Please design the shaft of a 2 kW servo motor, 20,000 a year. It carries the rotor and drives the machine at up to 6000 rpm. Datum: the motor's mounting face, z rearward.

- Output: 24 h6 from z -45, key 8 x 7 x 36 open at the tip, M8 thread in the end.
- Lip seal for a 25 mm shaft, z -2.5 to 4.5.
- Front bearing 25 x 52 x 15 from z 8; rear bearing 17 x 40 x 12 from z 117. Both inner rings are tight.
- Rotor core, bore 32, z 31 to 101, bonded on from the rear, with a 4.94 mm key tab 1.7 mm high.
- Rings of bore 30.94, 3 mm thick, pressed against both core ends. The rear one must bear on the core itself.
- Behind the rear bearing: a nut M8 x 1, centred on 12 mm, that carries an encoder magnet.

Tip loads: 686 N radial, 196 N axial; torque 19.1 Nm. About 120 °C.

Bending peaks at the front bearing's centre, 60.5 mm from the tip: 686 x 60.5 / 1,534 = 27 MPa. At the keyway's inner end it is 23 MPa. C45 carries that easily, and it can be induction hardened under the seal lip. The shaft is turned, milled and then ground between centres, so that all seats run true to each other. At the output end the centre sits in a 60° countersink of the M8 hole, 12.2 mm wide at the face and 3.6 mm deep; in a plain 90° chamfer, 0.6 mm deep, it would ride on the thread's edge. The countersink leaves 12 mm of thread, and 1.9 mm of steel under the keyway.

Diameters step down both ways from the core's 31.96 mm seat, so every part slides on from its own end. The journals are 25.01 and 17.01 mm, within k6. The core's seat ends at z 99, 2 mm inside the core, so the rear ring presses on the core and not on a shoulder. A 5 mm keyway along the seat, open to the rear, takes the tab.

A 31 mm shoulder backs the front bearing and a 22 mm one the rear. The tail has an 11.98 mm pilot to centre the nut, then the M8 x 1 thread. The output keyway is 4 mm deep and 7.97 mm wide, which holds the key tight.

CAD program (FreeCAD, mm):

```python
"""Shaft."""

import FreeCAD as App
import Part
from FreeCAD import Vector

FRONT_BEARING = (25, 52, 15)
FRONT_BEARING_Z = 8
REAR_BEARING = (17, 40, 12)
SHEET, SHEETS, STACK_Z = 0.5, 140, 31
STACK = SHEET * SHEETS
STACK_END = STACK_Z + STACK
CORE_BORE = 32
CORE_KEY_W, CORE_KEY_DEPTH = 5, 2
GLUE = 0.04
RING_SEAT_D = 31
SHAFT_D, SHAFT_OUT = 23.99, 45  # 24 h6
RELIEF = (-8, -5, 23.4)  # from, to, diameter
KEY_W, KEY_H, KEY_LENGTH, KEYWAY_DEPTH = 8, 7, 36, 4
KEYWAY_W = KEY_W - 0.03  # P9
END_TAP_DEPTH, END_DRILL_DEPTH = 16, 21  # M8
SEAL_TRACK_D, JOURNAL_FIT = 24.96, 0.01
SHOULDER_D, RING_SEAT_END = 22, 105
TAIL_D, TAIL_PILOT_END, TAIL_THREAD_START, TAIL_END = 12, 132, 133.5, 141.5
TAIL_THREAD = 8
TAIL_RELIEF_D = 6.4
CAP_Z = 129
REAR_BEARING_Z = CAP_Z - REAR_BEARING[2]


def section(corners):
    """Half a section, (r, z), to be revolved about z."""
    points = [Vector(r, 0, z) for r, z in corners]
    return Part.Face(Part.makePolygon(points + points[:1]))


def tapped_hole(d, pitch, thread, depth):
    """A blind tapped hole, from z = 0 down."""
    core = (d - pitch) / 2
    profile = section([(0, 0), (d / 2, 0), (d / 2, -thread), (core, -thread), (core, -depth), (0, -depth - 0.36 * core)])
    return profile.revolve(Vector(0, 0, 0), Vector(0, 0, 1), 360)


def keyway(floor, width, start, end):
    """A round-ended cutter along z, from x = floor outwards."""
    r = width / 2
    a, b = Vector(floor, -r, start + r), Vector(floor, -r, end - r)
    c, d = Vector(floor, r, end - r), Vector(floor, r, start + r)
    wire = Part.Wire([
        Part.LineSegment(a, b).toShape(),
        Part.Arc(b, Vector(floor, 0, end), c).toShape(),
        Part.LineSegment(c, d).toShape(),
        Part.Arc(d, Vector(floor, 0, start), a).toShape(),
    ])
    return Part.Face(wire).extrude(Vector(KEY_H, 0, 0))


HUB_END = FRONT_BEARING_Z + FRONT_BEARING[2]
CORE_SEAT_D, CORE_SEAT_END = CORE_BORE - GLUE, STACK_END - 2  # shorter than the core, so that the rear ring always clamps it
FRONT_JOURNAL_D, REAR_JOURNAL_D = FRONT_BEARING[0] + JOURNAL_FIT, REAR_BEARING[0] + JOURNAL_FIT
JOURNAL_START, JOURNAL_END = FRONT_BEARING_Z - 1, CAP_Z - 0.3
SHAFT_FRONT = [(SHAFT_D / 2 - 0.8, -SHAFT_OUT), (SHAFT_D / 2, 0.8 - SHAFT_OUT), (SHAFT_D / 2, RELIEF[0]), (RELIEF[2] / 2, RELIEF[0] + 1),
               (RELIEF[2] / 2, RELIEF[1] - 0.8), (SEAL_TRACK_D / 2, RELIEF[1] + 0.7), (SEAL_TRACK_D / 2, JOURNAL_START - 0.5),
               (FRONT_JOURNAL_D / 2, JOURNAL_START), (FRONT_JOURNAL_D / 2, HUB_END), (RING_SEAT_D / 2 - 0.4, HUB_END),
               (RING_SEAT_D / 2, HUB_END + 1), (RING_SEAT_D / 2, STACK_Z), (CORE_SEAT_D / 2, STACK_Z)]
SHAFT_REAR = [(TAIL_THREAD / 2 - 0.7, TAIL_END), (TAIL_THREAD / 2, TAIL_END - 0.7), (TAIL_THREAD / 2, TAIL_THREAD_START),
              (TAIL_RELIEF_D / 2, TAIL_THREAD_START), (TAIL_RELIEF_D / 2, TAIL_PILOT_END), (TAIL_D / 2 - 0.4, TAIL_PILOT_END),
              (TAIL_D / 2 - 0.01, TAIL_PILOT_END - 0.4), (TAIL_D / 2 - 0.01, JOURNAL_END), (REAR_JOURNAL_D / 2 - 0.5, JOURNAL_END),
              (REAR_JOURNAL_D / 2, JOURNAL_END - 1), (REAR_JOURNAL_D / 2, REAR_BEARING_Z), (SHOULDER_D / 2, REAR_BEARING_Z),
              (SHOULDER_D / 2, RING_SEAT_END), (RING_SEAT_D / 2 - 0.4, RING_SEAT_END), (RING_SEAT_D / 2, RING_SEAT_END - 1),
              (RING_SEAT_D / 2, CORE_SEAT_END + 1), (CORE_SEAT_D / 2, CORE_SEAT_END)]
CORE_KEYWAY_START = STACK_Z - CORE_KEY_W / 2

profile = section([(0, -SHAFT_OUT), *SHAFT_FRONT, *reversed(SHAFT_REAR), (0, TAIL_END)])
shaft = profile.revolve(Vector(0, 0, 0), Vector(0, 0, 1), 360)
for floor, width, start, end in ((SHAFT_D / 2 - KEYWAY_DEPTH, KEYWAY_W, -SHAFT_OUT - KEY_W, KEY_LENGTH - SHAFT_OUT),
                                 (CORE_BORE / 2 - CORE_KEY_DEPTH, CORE_KEY_W, CORE_KEYWAY_START, RING_SEAT_END + CORE_KEY_W)):
    shaft = shaft.cut(keyway(floor, width, start, end))

end_tap = tapped_hole(8, 1.2, END_TAP_DEPTH, END_DRILL_DEPTH)
end_tap.rotate(Vector(0, 0, 0), Vector(1, 0, 0), 180)
end_tap.translate(Vector(0, 0, -SHAFT_OUT))
shaft = shaft.cut(end_tap)
shaft = shaft.cut(Part.makeCone(6.1, 4, 3.64, Vector(0, 0, -SHAFT_OUT)))  # 60 degree seat for the grinding centre, clear of the thread
shaft = shaft.cut(Part.makeCone(0, 1.5, 2.6, Vector(0, 0, TAIL_END - 2.6)))  # centre hole

result = shaft.removeSplitter()
Part.show(result)
```
